A switch inside an oil tank is turned from outside by a spindle. The neck carries that spindle through the cover and holds the switch there. Heights count from the cover's top face.

- Cover: 6 mm thick, with a 30.5 mm hole that has two flats 27.4 mm apart.
- Under it: a gasket of 31 x 45 mm, squeezed to 4 mm.
- Below: the switch's moulded thermoset housing, whose roof lies from -18 to -10 mm. It must neither turn nor pull off.
- Above: a ring nut M30 x 1.5, 16 mm thick, then a 5 mm index plate with a 30.3 mm hole and flats 27.2 mm apart.
- Spindle: 15.94 mm, inserted from below, with O-rings at -6 and 6 mm. A clip on it rests on the neck's top at 21 mm.
- Torque 3 N m; 600 a year.

The thermoset is moulded round this neck, so the neck's lower end is shaped for grip. A 49 mm flange with flats 45 mm apart stops the housing from turning, and a groove 2 mm deep below it stops it from pulling off. The flange's top lies at -10 mm, flush with the moulding, so the gasket bears on metal.

Brass C360 turns cleanly and runs well against a steel spindle. Thread, gasket face and the 16 mm bore are cut in one set-up and so stay true to each other. The bore opens by 0.8 mm in radius at its lower end, to lead the O-rings in.

Above the flange, two milled flats 27 mm apart key the neck in cover and index plate. They leave 5.5 mm of wall beside the bore, and enough thread on the round sides for the ring nut.

The model, in build123d:

```python
"""Tap neck. Moulded into the base, which grips its groove and the flats of its flange; the gasket bears on metal."""

from build123d import *

COVER_T = 6
SEAL_GAP = 4
NECK_D = 30
NECK_FLATS = 27
NECK_TOP = 21
NECK_BOTTOM = -18
NECK_FLANGE_D, NECK_FLANGE_FLATS, NECK_FLANGE_T = 49, 45, 3
SPINDLE_D = 16
NECK_SHOULDER = -COVER_T - SEAL_GAP
EDGE = 0.5


def outline(points, plane=Plane.XY):
    """A face through (u, v) corners; a third number rounds that corner, or chamfers it if negative."""
    with BuildSketch() as sketch:
        turn = sum(a[0] * b[1] - b[0] * a[1] for a, b in zip(points, [*points[1:], points[0]]))
        Polygon(*[p[:2] for p in (points if turn > 0 else points[::-1])], align=None)
        for u, v, size in (p for p in points if len(p) == 3):
            (fillet if size > 0 else chamfer)(sketch.vertices().sort_by_distance((u, v, 0))[0], abs(size))
    return plane * sketch.sketch.face()


def mirrored(half):
    """The corners of an outline that is symmetric about u = 0."""
    return half + [(-p[0], *p[1:]) for p in half[::-1] if p[0]]


def half_section(points):
    """The (r, z) section of a round piece."""
    return outline(points, Plane.XZ)


def round_piece(section):
    with BuildPart() as part:
        revolve(half_section(section), Axis.Z)
    return part.part


bore, r, flange, under = SPINDLE_D / 2, NECK_D / 2, NECK_FLANGE_D / 2, NECK_SHOULDER - NECK_FLANGE_T
with BuildPart() as part:
    add(round_piece([(bore, NECK_BOTTOM + 2), (bore + 0.8, NECK_BOTTOM), (r, NECK_BOTTOM), (r, under - 3), (r - 2, under - 3), (r - 2, under), (flange, under),
                     (flange, NECK_SHOULDER), (r, NECK_SHOULDER), (r, NECK_TOP, -1), (bore, NECK_TOP, -EDGE)]))
    flats = [(NECK_FLANGE_FLATS / 2, NECK_BOTTOM), (NECK_FLANGE_FLATS / 2, NECK_SHOULDER), (NECK_FLATS / 2, NECK_SHOULDER), (NECK_FLATS / 2, NECK_TOP)]
    extrude(outline(mirrored(flats), Plane.YZ), NECK_FLANGE_D, both=True, mode=Mode.INTERSECT)

result = part.part
```
